Students set an Arduino Uno on this tray, in the middle of a desktop robot. The robot's controller board lies underneath. Origin on that board's top face, front toward −y, sizes in mm.

- The Uno drops over three grooved pins, 3 × 8, that stand 3 proud at (−24.1, −12), (24.1, −13.3) and (−8.9, 38.8). Its header pins stick out below at x = ±24.1, the last of each row at y = 36.3. The legs of its USB socket, supply jack and ICSP headers stick out below too.
- M3 studs come up 4.4 through the board at (±30, −18.5) and (±19.5, 38.2).
- Parts on the board are up to 6.8 high, but at most 5.2 between the front studs, and none stand outside the rear ones. Sockets 6.1 high face outward at x = ±36, between y = −33 and −4, and their plugs must stay in reach.
- Behind y = −3.5 the board is only 47 wide.
- A hand may press with 50 N on the rim.
- Free room: 90 wide, y from −50 to 55.
- Ten a year, indoors.

A deck of 72 × 84 × 2.4 mm stands on four posts, 9.9 mm high, which clears the tallest part by 3.1 mm. The posts take heat-set inserts for the studs.

Slots 3.8 mm wide keep the Uno's header pins from holding it up. They run on to y = 37.5, 1.2 mm past the last pin of each row. If they ended at y = 35.8, where the bars below begin, that pin would land on the deck, 0.5 mm behind them. The bars bridge the slots' ends, and 3.8 mm prints without support.

The legs of the Uno's USB socket, supply jack and ICSP headers land on solid deck as printed, and hold it up too. The brief doesn't place them, so each printed tray is fitted to an Uno: set on the pins with those legs inked, it marks the deck, and openings are cut there until it lies flat. All this goes through the deck only, so that the bars and posts below stay whole. The model below lacks these openings.

Wider slots outside the pin slots leave a rim of only 1.9 mm, and a rib 6 mm deep stiffens it. Under 50 N in mid-span, with hinged ends, the rim sees 591 N mm / 22.3 mm³ ≈ 26 MPa. Over the side sockets the ribs shrink to 3.4 mm and pass 0.4 mm above them; a hand there gives 332 / 10.7 ≈ 31 MPa.

Small bosses lengthen the pin holes to 5 mm. These are drilled to 3 mm, as the grooved pins need a true hole.

PLA is printed with the deck on the bed, so posts and ribs grow upward without support.

CAD program (CadQuery, mm):

```python
"""Tray. The deck's underside is z = 0; its posts stand on the board."""

import cadquery as cq

INSERT_D = 4
INSERT_L = 5
INSERT_ROOM = 1
INSERT_HOLE_L = INSERT_L + INSERT_ROOM
LEAD_IN = 0.4
TRAY_W, TRAY_L, TRAY_T, TRAY_ROOM = 72, 84, 2.4, 17.5
SLOT_REAR, INNER_SLOT_REAR = 35.8, 37.5  # the inner slots run 1.2 past the Uno's last header pins
OUTER_SLOT_X, OUTER_SLOT_W, OUTER_SLOT_L = 31, 6.2, 47.3
INNER_SLOT_X, INNER_SLOT_W, LEFT_SLOT_L, RIGHT_SLOT_L = 24.5, 3.8, 46.5, 39.2
WINDOW_X, WINDOW_Y, WINDOW_W, WINDOW_L = 8.4, -12.7, 7.6, 6.4
PEGS = [(-24.1, -12), (24.1, -13.3), (-8.9, 38.8)]  # Arduino Uno hole pattern
PEG_D, PEG_L, PEG_PROUD, PEG_BOSS_D = 3, 8, 3, 6  # ISO 8741 grooved pin: its ridges bite into a hole of its own size
POST_D, FRONT_POST, REAR_POST = 7.6, (30, -18.5), (19.5, 38.2)
POSTS = [(s * x, y) for x, y in (FRONT_POST, REAR_POST) for s in (-1, 1)]
TRAY_RIB_H, LOW_RIB_H = 6, 3.4  # under the thin rims, and where a rib passes over a socket
RIM_X, WEB_X = OUTER_SLOT_X + OUTER_SLOT_W / 2, INNER_SLOT_X + INNER_SLOT_W / 2
WEB_W = OUTER_SLOT_X - OUTER_SLOT_W / 2 - WEB_X
BOARD_T = 1.6
WING_REAR = -3.5
STANDOFF_H = 6
POST_H = TRAY_ROOM - STANDOFF_H - BOARD_T

# Openings under the Uno's other legs are marked off and cut after printing
slots = [
    (-OUTER_SLOT_X, SLOT_REAR, OUTER_SLOT_W, OUTER_SLOT_L),
    (-INNER_SLOT_X, INNER_SLOT_REAR, INNER_SLOT_W, LEFT_SLOT_L),
    (INNER_SLOT_X, INNER_SLOT_REAR, INNER_SLOT_W, RIGHT_SLOT_L),
    (OUTER_SLOT_X, SLOT_REAR, OUTER_SLOT_W, OUTER_SLOT_L),
]
tray = cq.Workplane("XY").rect(TRAY_W, TRAY_L)
for x, end, width, length in slots:
    tray = tray.moveTo(x, end - length / 2).rect(width, length)
tray = (
    tray.pushPoints([(-WINDOW_X, WINDOW_Y), (WINDOW_X, WINDOW_Y)])
    .rect(WINDOW_W, WINDOW_L)
    .extrude(TRAY_T)
)

# Ribs carry the thin rim and the web between the slots, and rise over the side sockets
rear, rise = TRAY_L / 2, TRAY_RIB_H - LOW_RIB_H
rib_profile = [
    (-rear, 0),
    (FRONT_POST[1], -LOW_RIB_H),
    (WING_REAR, -LOW_RIB_H),
    (WING_REAR + rise, -TRAY_RIB_H),
    (rear, -TRAY_RIB_H),
    (rear, 0),
]
for x, width in ((RIM_X, TRAY_W / 2 - RIM_X), (WEB_X, WEB_W)):
    rib = cq.Workplane("YZ", origin=(x, 0, 0)).polyline(rib_profile).close().extrude(width)
    tray = tray.union(rib).union(rib.mirror("YZ"))

# a bar ties them to the rear post
bar = (
    cq.Workplane("XY")
    .box(RIM_X - REAR_POST[0], rear - SLOT_REAR, TRAY_RIB_H, centered=False)
    .translate((REAR_POST[0], SLOT_REAR, -TRAY_RIB_H))
)
tray = tray.union(bar).union(bar.mirror("YZ"))

# and another to the front posts
tray = tray.union(
    cq.Workplane("XY")
    .center(0, FRONT_POST[1])
    .rect(2 * RIM_X, TRAY_T)
    .extrude(-LOW_RIB_H)
)

tray = tray.union(cq.Workplane("XY").pushPoints(POSTS).circle(POST_D / 2).extrude(-POST_H))
tray = tray.cut(
    cq.Workplane("XY", origin=(0, 0, -POST_H))
    .pushPoints(POSTS)
    .circle(INSERT_D / 2)
    .extrude(INSERT_HOLE_L)
)
tray = tray.faces("<Z").edges(cq.selectors.RadiusNthSelector(0)).chamfer(LEAD_IN)

tray = tray.union(
    cq.Workplane("XY")
    .pushPoints(PEGS)
    .circle(PEG_BOSS_D / 2)
    .extrude(-(PEG_L - PEG_PROUD - TRAY_T))
)
tray = tray.cut(
    cq.Workplane("XY").pushPoints(PEGS).circle(PEG_D / 2).extrude(PEG_L, both=True)
)

result = tray
```
